The welding cable of a robot runs outside the upper arm and is held there at two places. At each, a foot plate is screwed to the arm: steel, 5 thick, 46 wide, ending 33 mm from the line of its screws. Design the piece that joins on top of it and carries the cable's fittings.

From the foot's screw line, on its centre line:
- an M8 rod end or swivel pin stands at 42, with a lock nut 13 across flats underneath;
- two small cable clips, each with an M4 screw, go 53 to either side of it.

A snagged cable pulls with 200 N, along the line through the two clips and 25 mm above the piece's top face. The parts live among spatter and dust, and get knocked. 600 a year, two to a robot.

The snag load acts 27.5 mm above the middle of the plate, so it twists the joint with 200 × 0.0275 = 5.5 N m. Even if only the foot's 46 mm width takes it, a 5 mm strip sees 3 × 5500 / (46 × 5²) = 14 MPa. S235 has plenty in hand, and 5 mm also gives the M4 clip screws a full thread.

The bar is 38 × 120, laser cut with its corners rounded to 2. It lies across the foot with a lap of 10 mm, and is MIG welded there. That puts its centre on the M8 position and leaves 9 mm from the foot's end to the pin's axis, enough for the nut's corner at 7.5 as long as the foot's end carries no weld: a 3 mm fillet there would reach to 6 mm from the axis and foul the nut. So the beads run along the bar's edge on top of the foot, and along the foot's two sides under the bar.

The middle hole is Ø9. The M4 threads at ±53 lie 7 mm from the ends. After tapping and deburring the bar is welded, and bar and foot are powder coated as one, with the M4 threads plugged to keep the powder out.

CAD program (build123d, mm):

```python
"""Bracket bar. Lap welded on its foot; it carries a swivel pin or an eye for the clamp of the welding cable.
The origin is the middle of the M8 hole, 42 from the foot's screw line; z = 0 is the underside, which lies on the foot, and x points away from the screws."""

from dataclasses import dataclass
from build123d import *

PITCH = {3: 0.5, 4: 0.7, 5: 0.8, 6: 1, 8: 1.25, 10: 1.5, 12: 1.75}
CLEAR = {3: 3.4, 4: 4.5, 5: 5.5, 6: 6.6, 8: 9, 10: 11}
BRACKET_T = 5
BRACKET_BAR = (38, 120)
BRACKET_END = 53


def on_z(z, way=1, x=0, y=0):
    return Plane((x, y, z), x_dir=(1, 0, 0), z_dir=(0, 0, way))


def spots(face, points):
    return [face.location * Pos(x, y) for x, y in points]


def turned(profile, face=Plane.XY):
    """A solid of revolution about the face's normal, from (radius, height) or (radius, height, corner radius) points."""
    return Solid.revolve(Plane.XZ * rounded(profile), 360, Axis.Z).moved(face.location)


def rounded(points):
    """A closed outline through (x, y) or (x, y, corner radius) points."""
    face = Face(Wire.make_polygon([p[:2] for p in points]))
    for p in points:
        if len(p) > 2:
            face = face.fillet_2d(p[2], [face.vertices().sort_by_distance((*p[:2], 0))[0]])
    return face if face.normal_at().Z > 0 else -face


def panel(x0, x1, y0, y1, r):
    return rounded([(x0, y0, r), (x1, y0, r), (x1, y1, r), (x0, y1, r)])


@dataclass(frozen=True)
class Holes:
    """Holes that run down from their places. A blind thread is drilled three pitches deeper, and a dowel's seat 2; sink is a counterbore above the place."""
    places: list
    d: float
    depth: float
    kind: str = "through"  # through, reamed or tapped; with a floor: drilled, dowel (reamed), pin (reamed to its floor) or blind (tapped)
    sink: tuple = ()
    fine: float = 0

    @property
    def pitch(self):
        return self.fine or PITCH[self.d]

    @property
    def drill(self):
        return round(self.d - self.pitch + 0.01, 1) if self.kind in ("tapped", "blind") else self.d - 0.2 * (self.kind in ("reamed", "dowel", "pin"))

    @property
    def drilled(self):
        return self.depth + (3 * self.pitch if self.kind == "blind" else 2 * (self.kind == "dowel"))

    def solids(self):
        top = [(self.d / 2, 0), (self.sink[0] / 2, 0), (self.sink[0] / 2, self.sink[1]), (0, self.sink[1])] if self.sink else [(self.d / 2, 1), (0, 1)]
        tip = [(self.drill / 2, -self.drilled), (self.drill / 2, -self.depth)] if self.drilled > self.depth else []
        hole = turned([(0, -self.drilled), *tip, (self.d / 2, -self.depth), *top])
        return [hole.moved(place) for place in self.places]

    def heads(self, grip=0):
        return [place * Pos(0, 0, grip) for place in self.places]

    def threads(self):
        return [{"male": False, "d": self.d, "pitch": self.pitch, "from": list(p.position), "to": list((p * Pos(0, 0, -self.depth)).position)} for p in self.places]


def machine(*features):
    """Cuts seats and holes from the piece that is being built."""
    for feature in features:
        add(feature.solids(), mode=Mode.SUBTRACT)


def plate(outline, t, *holes):
    with BuildPart() as part:
        extrude(outline, amount=t)
        machine(*holes)
    return part.part


def pierced(points, d, t, kind="through"):
    return Holes(spots(on_z(t), points), d, t, kind)


BRACKET_END_HOLES = pierced([(0, -BRACKET_END), (0, BRACKET_END)], 4, BRACKET_T, "tapped")

w, length = BRACKET_BAR

result = plate(panel(-w / 2, w / 2, -length / 2, length / 2, 2), BRACKET_T, pierced([(0, 0)], CLEAR[8], BRACKET_T), BRACKET_END_HOLES)
```
